Pulling the tool clutch must also release the fertiliser meter. A rod brings that motion across the machine, and this lever turns it into the short stroke of the meter's clutch.

The lever lies level. From its pivot, x to the right and y forward:
- Pivot at (0, 0): a shoulder screw, 10 mm in diameter and 10.25 mm long, with a 1.6 mm washer under its head.
- Release pin at (0, 57): 10 mm round, welded in and pointing down.
- Rod's ball stud at (18, 251): M8, screwed in from above.

The rod moves the stud by about 26 mm, and the clutch needs a little over 5 mm at the pin. Releasing under load takes up to 450 N there. It stands in the open beside the chain guard. We make 300 a year.

The three points set the ratio: 251 mm to the stud against 57 mm to the pin, or 4.4 to 1. The rod's 26 mm becomes 5.9 mm at the pin, and 450 N there needs only about 100 N at the rod.

All three points lie in one plane, so a flat plate does the job. I laser-cut it from 8 mm S235. That thickness leaves 0.65 mm of end play on the shoulder screw, so the lever stays free when dirty. It also gives the M8 stud six turns of thread.

The outline is 28 mm wide from pivot to pin, and tapers to 24 mm at the stud. It bends slightly at the pin to reach the rod's line. At the pin hole, 100 N over 194 mm gives 20 N m, or 20 MPa.

Pivot and pin holes are 10.2 mm. The stud's hole is drilled and tapped in a jig.

The part in CadQuery (millimetres):

```python
"""Meter lever."""

import math
import cadquery as cq


def polar(length, angle, start=(0, 0)):
    return (start[0] + length * math.cos(math.radians(angle)), start[1] + length * math.sin(math.radians(angle)))


def heading(a, b):
    return math.degrees(math.atan2(b[1] - a[1], b[0] - a[0]))


IDLER = (-52, 206)
CHAIN_PITCH, CHAIN_TEETH, CHAIN_LINKS, CHAIN_SLOPE = 12.7, 25, 82, 120  # ISO 606 08B
CHAIN_SPAN = (CHAIN_LINKS - CHAIN_TEETH) * CHAIN_PITCH / 2
METER = polar(CHAIN_SPAN, CHAIN_SLOPE, IDLER)
BALL_HEIGHT = 13
LEVER_STANDOFF = 52
METER_LEVER = (452, -290)
METER_BALL_X = 470


def hull(a, r, b, q, thick):
    """A plate with a taut outline round two circles: centre a, radius r and centre b, radius q."""
    along = heading(a, b)
    spread = math.degrees(math.acos((r - q) / math.dist(a, b)))
    return (
        cq.Workplane("XY")
        .moveTo(*polar(r, along + spread, a))
        .threePointArc(polar(r, along + 180, a), polar(r, along - spread, a))
        .lineTo(*polar(q, along - spread, b))
        .threePointArc(polar(q, along, b), polar(q, along + spread, b))
        .close()
        .extrude(thick)
    )


BALL_Y = BALL_HEIGHT - LEVER_STANDOFF - 0.1

pin, ball = (0, METER[0] - METER_LEVER[1]), (METER_BALL_X - METER_LEVER[0], BALL_Y - METER_LEVER[1])

result = (
    hull((0, 0), 14, pin, 14, 8)
    .union(hull(pin, 14, ball, 12, 8))
    .faces(">Z")
    .workplane(origin=(0, 0, 0))
    .pushPoints([(0, 0), pin])
    .hole(10.2)
    .faces(">Z")
    .workplane(origin=(0, 0, 0))
    .pushPoints([ball])
    .hole(8)
)
```
